This piece joins a cabinet hinge's arm to its mounting plate and guides the arm's adjustment. 500,000 a year, indoors.

Datum: the arm's rear rivet at neutral; x toward the door, z up, y from the middle.
- Arm: channel 12 mm wide inside, floor underside at z 3.5. Its 2.4 mm rivet slides from x -2 to 3, and the arm tilts 2.5° each way.
- Side screw: x 24.7, sliding with the arm. Neck 4.9 mm, free between z -4.65 and -3.55; shoulder 7 mm, foot 6.1 mm.
- Rack: tenon 4.6 x 1 mm, centred at x 8.5, y 0.37, laser-welded from below. Its teeth run in the spiral of the depth screw, which turns in the arm at x 3.7.
- Latch: 2 mm pin at (-7.1, -0.9). The lever is 9.4 mm wide; its grip, 11.4 mm wide and 1 mm thick, has its top at z -1.3 and its front edge at x -13.6 at rest, and needs stops there and after rising 20°. A spring leg hooks over an edge at z 2.4.
- Plate: seat at z -4.6; post opening 4.5 x 4.6 mm at x 15.45; lug tops at z -3.7.
- Loads: 130 N along x, 90 N along y, 182 N at rivet and screw.

The arm slides over this piece, so it is a channel 11.7 mm wide, open upward, with 0.15 mm of play a side. It is pressed from 1 mm DC01 in a progressive die. The rack is welded in while both are soft, as a weld through a hardened case tends to crack; then the two are case-hardened against wear and nickel plated together.

Slots 7.4 x 2.52 mm in the cheeks give the rivet exactly 5 mm of travel and act as the depth stops. The web ends in a fork with a 5.0 mm slot for the screw's neck. It reaches x 29.3, which is 1.6 mm past the screw's axis at the foremost setting.

The cheeks' tops lie 1.1 mm under the arm's floor. At neutral the arm drops 24.7 x tan 2.5° = 1.08 mm at the screw, and then the cheeks stop it; at the rearmost setting they do so at about 2.3°.

Behind x -4.5 the web is left out, so that the latch lever can swing between the cheeks. A jaw cut in the rear of each cheek catches the grip at both ends of its 20°. The post bears on an edge with 3.6 mm of flat, where 130 N gives only 36 MPa.

The part in CadQuery (millimetres):

```python
"""Carrier. The brief's datum, the arm's rear rivet at neutral, lies at x 16, z -4.5 here."""

import math
import cadquery as cq


def both_sides(half):
    """The corners of a half outline, with their mirror image across the x axis."""
    return [*half, *[(x, -y, *radius) for x, y, *radius in half[::-1]]]


def turned(point, pivot, angle):
    """A point turned about a pivot, in degrees to the left."""
    x, y, a = point[0] - pivot[0], point[1] - pivot[1], math.radians(angle)
    return (pivot[0] + x * math.cos(a) - y * math.sin(a), pivot[1] + x * math.sin(a) + y * math.cos(a))


SHEET, BEND_R = 1.0, 0.5
RIVET_D = 2.4
REAR_RIVET = (16, -4.5)
HALF = 7
DEPTH_X, SIDE_X = 19.7, 40.7
NECK_D = 4.9
LEAD = 2.3
RIB_R = 2.45
BACK, FORWARD = 2, 3
CARRIER_HALF, CARRIER_BOTTOM, CARRIER_REAR, CARRIER_END = 5.85, -9.1, 0.7, 45.3
CARRIER_FOLD = CARRIER_BOTTOM + SHEET + BEND_R
WEB_START, CHEEK_END, CHEEK_TOP, CHEEK_FOOT = 11.5, 43.8, -2.1, -8.2
SLOT_W, FORK_W, FORK_X = RIVET_D + 0.12, NECK_D + 0.1, SIDE_X - BACK - 0.1
POST_WINDOW = both_sides([(29.2, -2.3, 0.5), (33.7, -2.3, 0.5)])  # the plate's hooked post enters here and takes the door's pull and push
CHEEK_FRONT = [(CHEEK_END, CARRIER_FOLD), (CHEEK_END, -6.6, 0.5), (42.7, -5.4, 1), (41.5, CHEEK_TOP, 0.5)]
CHEEK_RELIEF = [(CARRIER_REAR, CHEEK_FOOT, 0.5), (WEB_START - 1, CHEEK_FOOT, 0.3), (WEB_START - 1, CARRIER_FOLD + 0.3, 0.3),
                (WEB_START, CARRIER_FOLD + 0.3, 0.3)]
FORK_EDGE = [(CHEEK_END, SHEET + BEND_R - CARRIER_HALF), (CARRIER_END, -3.9, 0.5)]
TEETH = 4
TOOTH_W = 1.15
RACK_Y = LEAD / math.tau  # off centre, where the spiral runs square to the rack
TOOTH_ENDS = [DEPTH_X + RIB_R + (k - 0.5) * LEAD + TOOTH_W / 2 for k in range(TEETH)]
RACK_FROM, RACK_TO = TOOTH_ENDS[0] - SHEET, TOOTH_ENDS[-1]  # the first tooth is narrower, to fit inside the spiral
TENON_X, TENON_L, TENON_PLAY = (RACK_FROM + RACK_TO) / 2, 4.6, 0.06
LATCH_PIVOT = (8.9, -5.4)
LATCH_HOLE = 2.12
RELEASE = 20
LEVER_TOP = -5.8
THUMB_TO = 2.4
JAW_TIP, JAW_ROOT = (turned((x, LEVER_TOP), LATCH_PIVOT, -RELEASE) for x in (1.2, THUMB_TO + 0.6))
JAW_EDGE = [(JAW_TIP[0], CHEEK_TOP, 0.6), (*JAW_TIP, 0.2), (*JAW_ROOT, 0.3),
            (JAW_ROOT[0], LEVER_TOP - SHEET, 0.3), (CARRIER_REAR, LEVER_TOP - SHEET, 0.3)]


def outline(workplane, corners):
    """A closed wire on the workplane through corners (x, y) or (x, y, radius)."""
    points, path = [cq.Vector(*c[:2]) for c in corners], []
    for k, (at, corner) in enumerate(zip(points, corners)):
        back, on = (points[k - 1] - at).normalized(), (points[(k + 1) % len(points)] - at).normalized()
        radius = corner[2] if corner[2:] else 0
        half_angle = back.getAngle(on) / 2
        reach = radius / math.tan(half_angle)
        middle = at + (back + on).normalized() * (radius / math.sin(half_angle) - radius)
        path.append((at + back * reach, middle, at + on * reach))

    last = path[-1][2]
    wire = workplane.moveTo(last.x, last.y)
    for start, middle, end in path:
        if (start - last).Length > 1e-5:
            wire = wire.lineTo(start.x, start.y)
        if (end - start).Length > 1e-5:
            wire = wire.threePointArc((middle.x, middle.y), (end.x, end.y))
        last = end
    return wire.close()


def folded_web(x0, x1, half, z, thickness=SHEET, radius=BEND_R):
    """A channel's web with its two bends; z is its outer face, and the flanges go up."""
    top, inner = z + thickness + radius, half - thickness
    corners = [(-half, top), (-half, z, radius + thickness), (half, z, radius + thickness), (half, top),
               (inner, top), (inner, z + thickness, radius), (-inner, z + thickness, radius), (-inner, top)]
    return outline(cq.Workplane("YZ", origin=(x0, 0, 0)), corners).extrude(x1 - x0)


def flanges(corners, half, thickness=SHEET):
    flange = outline(cq.Workplane("XZ", origin=(0, thickness - half, 0)), corners).extrude(thickness)
    return flange.union(flange.mirror("XZ"))


def bottom():
    return cq.Workplane("XY", origin=(0, 0, CARRIER_BOTTOM))


carrier = (
    folded_web(WEB_START, CHEEK_END, CARRIER_HALF, CARRIER_BOTTOM)
    .union(flanges([*JAW_EDGE, *CHEEK_RELIEF, (WEB_START, CARRIER_FOLD), *CHEEK_FRONT], CARRIER_HALF))
    .union(outline(bottom(), both_sides(FORK_EDGE)).extrude(SHEET))
    .cut(outline(bottom(), POST_WINDOW).extrude(SHEET))
    .cut(bottom().center(TENON_X, RACK_Y).rect(TENON_L + TENON_PLAY, SHEET + TENON_PLAY).extrude(SHEET))
    .cut(bottom().center(CARRIER_END, 0).slot2D(2 * (CARRIER_END - FORK_X) + FORK_W, FORK_W).extrude(SHEET))
    .cut(
        cq.Workplane("XZ")
        .center(REAR_RIVET[0] + (FORWARD - BACK) / 2, REAR_RIVET[1])
        .slot2D(BACK + FORWARD + RIVET_D, SLOT_W)
        .extrude(HALF, both=True)
    )
    .cut(cq.Workplane("XZ").center(*LATCH_PIVOT).circle(LATCH_HOLE / 2).extrude(HALF, both=True))
)

result = carrier
```
